- Job: turn the swing of a hand-charging lever into the push of a link, inside a circuit breaker's mechanism.
- The lever's spindle is 15.94 mm thick. Its bearing bush ends in the same plane as the link's front face; that plane is the datum.
- The spindle has a 6 mm cross hole, 8 mm in front of the datum and square to the arm.
- The link hangs on a 10 mm pin, behind the arm. At its far end it drives a rocker of 50 mm radius, which must swing through the same angle as the lever, 58°.
- Torque: 33 N·m from the spring being charged and 3 N·m from the lever's return spring. A separate stop takes the hand's pull at the end of the stroke.
- Arm and spindle must come apart for repair.
- Yearly need: 600.

Lever and rocker must turn equally, so the link's pin sits 50 mm from the spindle, the same as the rocker's radius. Arm, link and rocker then move as a parallelogram.

The 36 N·m pass from the spindle through a 6 mm slotted spring pin, which can be driven out for repair. Each side of the spindle takes 36,000 / 16 = 2,250 N. I widen the hub to 32 mm, so that 8 mm of steel holds the pin at either side: 2,250 / (6 × 8) = 47 MPa.

The arm is 15 mm thick. That leaves 4.5 mm of steel on both sides of the cross hole, gives the link's pin a long press seat, and keeps the rear face 0.5 mm clear of bush and link.

It is laser-cut from S355 plate, which is ample at this load. Both bores are reamed, the cross hole is drilled, and the piece is zinc-plated.

CAD program (FreeCAD, mm):

```python
"""Lever arm. z runs to the front from its rear face, which lies 0.5 mm in front of the datum."""

import FreeCAD as App
import Part
from FreeCAD import Vector

PIN_D = 10
SPINDLE_D = 16
SPINDLE_PIN = 6
CARRIER_R = 50
LEVER_ARM_B = 26
LEVER_ARM_T = 15

r = LEVER_ARM_B / 2
profile = Part.Wire([
    Part.LineSegment(Vector(0, -r, 0), Vector(CARRIER_R, -r, 0)).toShape(),
    Part.Arc(Vector(CARRIER_R, -r, 0), Vector(CARRIER_R + r, 0, 0), Vector(CARRIER_R, r, 0)).toShape(),
    Part.LineSegment(Vector(CARRIER_R, r, 0), Vector(0, r, 0)).toShape(),
    Part.LineSegment(Vector(0, r, 0), Vector(0, -r, 0)).toShape(),
])
arm = Part.Face(profile).extrude(Vector(0, 0, LEVER_ARM_T))
arm = arm.fuse(Part.makeCylinder(SPINDLE_D, LEVER_ARM_T)).removeSplitter()

arm = arm.cut(Part.makeCylinder(SPINDLE_D / 2, LEVER_ARM_T + 2, Vector(0, 0, -1)))
arm = arm.cut(Part.makeCylinder(PIN_D / 2, LEVER_ARM_T + 2, Vector(CARRIER_R, 0, -1)))

# Square to the shaft and to the arm
cross_hole = Part.makeCylinder(
    SPINDLE_PIN / 2, 4 * SPINDLE_D, Vector(0, -2 * SPINDLE_D, LEVER_ARM_T / 2), Vector(0, 1, 0)
)
arm = arm.cut(cross_hole)

result = arm
Part.show(result)
```
